One wheel on each axle of a pool cleaner must turn with noticeable drag, to steer the axle. It runs on a fixed acetal drum. This is the hub of that wheel.

Datum: wheel's middle plane, z outward.

- Drum: 30 across at its end, at z 4.2; its draft widens it evenly to 30.25 at z -8.
- Retaining pin: 5 across, head 8.5 across with its underside at z 8.4. It must not carry the wheel.
- End play: 0.4 each way.
- Tyre, from a tool shared with another hub: the rim must be 44 across and 16 wide, with a middle rib 46 across and about 2.2 wide.
- Load 25 N on land. Runs in water with sand.
- 100,000 a year.

Drag comes from the large bearing radius, so the hub is a sleeve with a bore of 30.3 at the end wall, which widens with the drum to 30.56 near its mouth: about 0.15 a side all along, enough for water and fine grit. Polypropylene against acetal runs wet without grease, and mouldings suit the number.

The sleeve's wall is about 2 thick. A thin web joins it to the rim, which keeps sections even and lets the mould part there. An end wall at z 4.6 leaves the 0.4 of play to the drum, and its thicker middle ends at z 8, 0.4 from the pin's head. The hole there is 6 across, so the pin never touches it and only keeps the wheel on.

Three 6 mm windows in the end wall let sand wash out of the drum.

CAD program (CadQuery, mm):

```python
"""Drum hub. Runs on the fixed drum, with 0.15 of play a side; the pin only keeps it on. Grit washes out through its three windows."""

import cadquery as cq

WHEEL_W = 16
AXLE_D = 5
RIM_D = 44
END_PLAY = 0.4
DRUM_R = 15
DRUM_END = 4.2


def turned(*profile):
    """A body of revolution about z from corners (radius, z)."""
    return cq.Workplane("XZ").polyline(profile).close().revolve(360, (0, 0), (0, 1))


def rim_half():
    """Corners (radius, z) of a wheel's rim, from its web to the key that the tyre covers."""
    half, r = WHEEL_W / 2, RIM_D / 2
    return [(r - 2.4, 1.2), (r - 2.2, half), (r - 0.1, half), (r, 1.2), (r + 1, 1.1), (r + 1.05, 0)]


half, bore, floor, hole = WHEEL_W / 2, DRUM_R + 0.15, DRUM_END + END_PLAY, AXLE_D / 2 + 0.5
rim = rim_half()
outside = [(hole, floor), (hole + 0.05, half), (5, half), (5.6, floor + 2.2), (bore + 1.9, floor + 2.2), (bore + 2.1, 1.2)]
inside = [(bore + 2.2, -1.2), (bore + 2.1, -half), (bore + 0.6, -half), (bore + 0.13, 0.5 - half), (bore, floor)]
hub = turned(*outside, *rim, *[(a, -z) for a, z in rim[-2::-1]], *inside)
windows = (
    cq.Workplane("XY", origin=(0, 0, floor))
    .polarArray(10.5, 0, 360, 3)
    .circle(6 / 2)
    .extrude(half - floor)
)

result = hub.cut(windows)
```
